This part joins a demolition cutter's frame to the inner ring of its slewing bearing, which has a 384 mm centring bore 8 mm deep and M10 threads on a 410 mm circle at 12° pitch. Below stand two frame plates, 93 mm apart and 41.5 mm thick, reaching 232 mm to each side of the axis, with four ribs outside them; threads above plates and ribs stay unused, which leaves 22. On top, an oil swivel centres with a 90 mm spigot and takes four M10 screws on a 110 mm circle, and the bearing's outer screw heads sweep 2 mm above the seat. With the tool held level it carries about 18 kN m, gets wet inside, and is needed 100 times a year.

The frame plates' corners reach 248 mm from the axis, beyond what the ring needs. The flange is therefore a disc of 228 mm radius with tangent ears, which leave 4 mm beyond the plates' ends for welding, also at the rounded corners, and nearly 10 mm or more beyond their outer faces.

It starts as 25.4 mm S355 plate, plasma-cut and welded to the frame. Milling takes it down to 19 mm everywhere except a raised rim, 383.9 mm outside and 360 mm inside. That rim centres the bearing and stands 6.4 mm high, inside its 8 mm bore. Outside it nothing rises above the seat, so the passing screw heads stay clear.

The 22 screws share the tilting moment. Evenly spread, the worst one would take 4 x 18 / (22 x 0.41) = 8 kN, but the gaps lie mostly toward the plates' ends. When the tool tilts that way, the squares of the screws' distances from the tilting axis add up to 0.386 m², and the worst one takes 18 x 0.204 / 0.386 = 9.5 kN, which an M10 of class 10.9 holds easily. The seat is ground after welding, since a bearing ring follows any warp under it. Two 10 mm holes, 165 mm out, drain water from inside the rim.

The part in OpenSCAD (millimetres):

```openscad
// Frame flange. Its underside, on the frame plates, is z = 0, and the bearing's seat is z = 19; the plates run along x.
// FRAME_TOP and RING_SEAT are heights on the whole cutter: only their difference counts here.

$fn = 96;
FINE = 360;  // facets of the large circles
EPS = 0.01;

M10_D = 10;
M10_CLEAR = 11;
LEAD_IN = 1;
RUN = 0.1;
PLATE_25 = 25.4;

function polar(radius, angle) = radius * [cos(angle), sin(angle)];

function circle_of(diameter, count, start = 0) =
    [for (k = [0 : count - 1]) polar(diameter / 2, start + 360 * k / count)];

FRAME_TOP = 575;
RING_SEAT = 594;
RING_PILOT_LOW = 384;
INNER_CIRCLE = 410;
RING_BOLTS = 30;
INNER_BOLTS = [
    for (p = circle_of(INNER_CIRCLE, RING_BOLTS, 90))
        let (y = abs(p.y))
        if (y > 160 || (y > 95 && y < 110) || y < 30) p
];  // none at the ribs and plates
FLANGE_R = 228;
FLANGE_EAR = [236, 94];
EAR_CORNER_R = 12;
FLANGE_PILOT_BORE = 360;
SWIVEL_PILOT = 90;
GEAR_DRAINS = [[165, 0], [-165, 0]];
GEAR_DRAIN_D = 10;
SPINDLE_SCREWS = circle_of(110, 4, 45);

seat = RING_SEAT - FRAME_TOP;

// What a through bore with a lead-in at each end takes out.
module lined_bore(diameter, low, high) {
    radius = diameter / 2;
    rotate_extrude($fn = FINE)
        polygon([
            [0, low - EPS],
            [radius + LEAD_IN + EPS, low - EPS],
            [radius, low + LEAD_IN],
            [radius, high - LEAD_IN],
            [radius + LEAD_IN + EPS, high + EPS],
            [0, high + EPS]
        ]);
}

// Round, with a tangent ear over each end of the frame plates.
module flange_face() {
    tangent = atan2(FLANGE_EAR.y, FLANGE_EAR.x) + acos(FLANGE_R / norm(FLANGE_EAR));
    // centre of the ear's corner, which touches the ear's end and the tangent
    x = FLANGE_EAR.x - EAR_CORNER_R;
    y = (FLANGE_R - EAR_CORNER_R - x * cos(tangent)) / sin(tangent);
    hull() {
        circle(FLANGE_R, $fn = FINE);
        for (sx = [-1, 1], sy = [-1, 1])
            translate([sx * x, sy * y])
                circle(EAR_CORNER_R);
    }
}

// The bearing's pilot, chamfered at its outer top edge.
module pilot_ring() {
    inner = FLANGE_PILOT_BORE / 2;
    outer = (RING_PILOT_LOW - RUN) / 2;
    rotate_extrude($fn = FINE)
        polygon([
            [inner, seat - 1],
            [outer, seat - 1],
            [outer, PLATE_25 - LEAD_IN],
            [outer - LEAD_IN, PLATE_25],
            [inner, PLATE_25]
        ]);
}

module holes(places, diameter) {
    for (p = places)
        translate([p.x, p.y, -EPS])
            cylinder(h = seat + 2 * EPS, d = diameter);
}

difference() {
    union() {
        linear_extrude(seat)
            flange_face();
        pilot_ring();
    }
    lined_bore(SWIVEL_PILOT, 0, seat);
    holes(INNER_BOLTS, M10_CLEAR);
    holes(SPINDLE_SCREWS, M10_D);
    holes(GEAR_DRAINS, GEAR_DRAIN_D);
}
```
